We need the middle reduction gear of a toy's gearbox, 200,000 a year. It turns freely on a fixed 2 mm steel pin at about 825 rpm, greased, and carries at most 0.017 N m.

Measure along the pin from the right-hand stop, a 4.6 mm boss. The left-hand stop is at 5.9 mm: a post 2.4 mm across, centred 2.6 mm off the axis, so it rubs a ring on the gear's face.

The driver is a pinion of 10 teeth, module 0.5, profile shift +0.3, lying from 3.05 to 6.15 mm. The driven wheel has 30 teeth, module 0.5, shift −0.3, and lies from 0.35 to 2.85 mm. Both axes are 10 mm from the pin. Each mesh reduces 3:1.

Two 3:1 meshes at 10 mm centres call for a 30-tooth wheel and a 10-tooth pinion of module 0.5. I mould them as one piece in acetal, which runs on steel without a bush.

The pinion's shift of +0.3 lessens the undercut that ten teeth would otherwise have, and the wheel's −0.3 keeps the centre distance. The worst torque puts 0.017 / 0.0025 = 6.8 N on a pinion tooth.

The wheel is 2.5 mm wide and the pinion 3.1, together 5.6 mm in a room of 5.9. The pinion is wider than the wheel that it drives, so the mesh stays full as the gear floats by 0.3 mm.

The bore is 2.15 mm, chamfered at both ends to find the pin. The post rubs the wheel's face out to 3.8 mm radius. The gate therefore lies in a 0.6 mm deep dimple at 5.3 mm, outside that track.

The model, in build123d:

```python
"""Second gear. The wheel's outer face is at z = 0, with the pinion below it; with the play shared, the right-hand stop is at z = -5.75."""

import math
from build123d import *

Z = Vector(0, 0, 1)
DRAFT = 0.6
LEAD_IN = 0.3
DIMPLE_D, DIMPLE_T, DIMPLE_IN = 2, 0.6, 1.4  # the recess for a gate's stub, and how far inside the rim or the teeth it lies
MODULE, SHIFT, BACKLASH, GEAR_W = 0.5, 0.3, 0.12, 2.5
SMALL_TEETH = 10
LARGE_TEETH = 30
PIN_D = 2
RUN = 0.15
SMALL_W = 3.1


def tan(angle):
    return math.tan(math.radians(angle))


def toward(point, distance, angle):
    return (point[0] + distance * math.cos(math.radians(angle)), point[1] + distance * math.sin(math.radians(angle)))


def peg(foot, way, d, length, draft=DRAFT):
    """A round boss, pin or hole, d across at its foot, that narrows along its way."""
    plane = Plane(Vector(foot), z_dir=way)
    return Solid.make_cone(d / 2, d / 2 - length * tan(draft), length, plane) if draft else Solid.make_cylinder(d / 2, length, plane)


def lead_in(mouth, way, d, size=LEAD_IN):
    """The chamfer that guides a shaft into a bore."""
    return peg(mouth, way, d + 2 * size, 2 * size, 45)


def dimple(x, z, way=-Z):
    """The recess that keeps a gate's stub below a face that runs on another."""
    return peg((x, 0, z), way, DIMPLE_D, DIMPLE_T, 10)


def root_r(teeth, shift=0, module=MODULE):
    return module * (teeth / 2 + shift - 1.25)


def gate_r(teeth, shift=0, module=MODULE):
    return root_r(teeth, shift, module) - DIMPLE_IN


def flank(teeth, shift, module):
    """One side of an involute tooth: (radius, angle from the tooth's middle) at root, base, middle and tip."""
    pitch, pressure = module * teeth / 2, math.radians(20)
    base, root, tip = pitch * math.cos(pressure), root_r(teeth, shift, module), pitch + module * (shift + (0.85 if shift > 0 else 0.95))
    involute = lambda a: math.tan(a) - a
    half = module * (math.pi / 2 + 2 * shift * math.tan(pressure) - BACKLASH) / (2 * pitch) + involute(pressure)
    start = max(base, root + 0.1)
    return [(r, math.degrees(half - involute(math.acos(base / max(r, start))))) for r in (root, start, (start + tip) / 2, tip)]


def toothed(teeth, side):
    """A ring of teeth with that flank, the first one on +x."""
    edges = []
    for k in range(teeth):
        up, down, following = ([toward((0, 0), r, 360 * j / teeth + s * a) for r, a in side] for j, s in ((k, -1), (k, 1), (k + 1, -1)))
        edges += [Edge.make_line(*up[:2]), Edge.make_three_point_arc(*up[1:]), Edge.make_line(up[3], down[3]),
                  Edge.make_three_point_arc(*down[:0:-1]), Edge.make_line(down[1], down[0]), Edge.make_line(down[0], following[0])]
    return Wire(edges)


def spur(teeth, shift, z0, z1, module=MODULE):
    return Solid.extrude(Pos(0, 0, z0) * Face(toothed(teeth, flank(teeth, shift, module))), Z * (z1 - z0))


teeth = LARGE_TEETH
pinion_w = SMALL_W
length = GEAR_W + SMALL_W

with BuildPart() as gear:
    add([spur(teeth, -SHIFT, -GEAR_W, 0), spur(SMALL_TEETH, SHIFT, -length, pinion_w - length)])
    if length > GEAR_W + pinion_w:
        add(peg((0, 0, -GEAR_W), -Z, MODULE * SMALL_TEETH + 1.5, length - GEAR_W - pinion_w))
    Hole((PIN_D + RUN) / 2)
    add([lead_in((0, 0, -length), Z, PIN_D + RUN), lead_in((0, 0, 0), -Z, PIN_D + RUN), dimple(gate_r(teeth, -SHIFT), 0)], mode=Mode.SUBTRACT)

result = gear.part
```
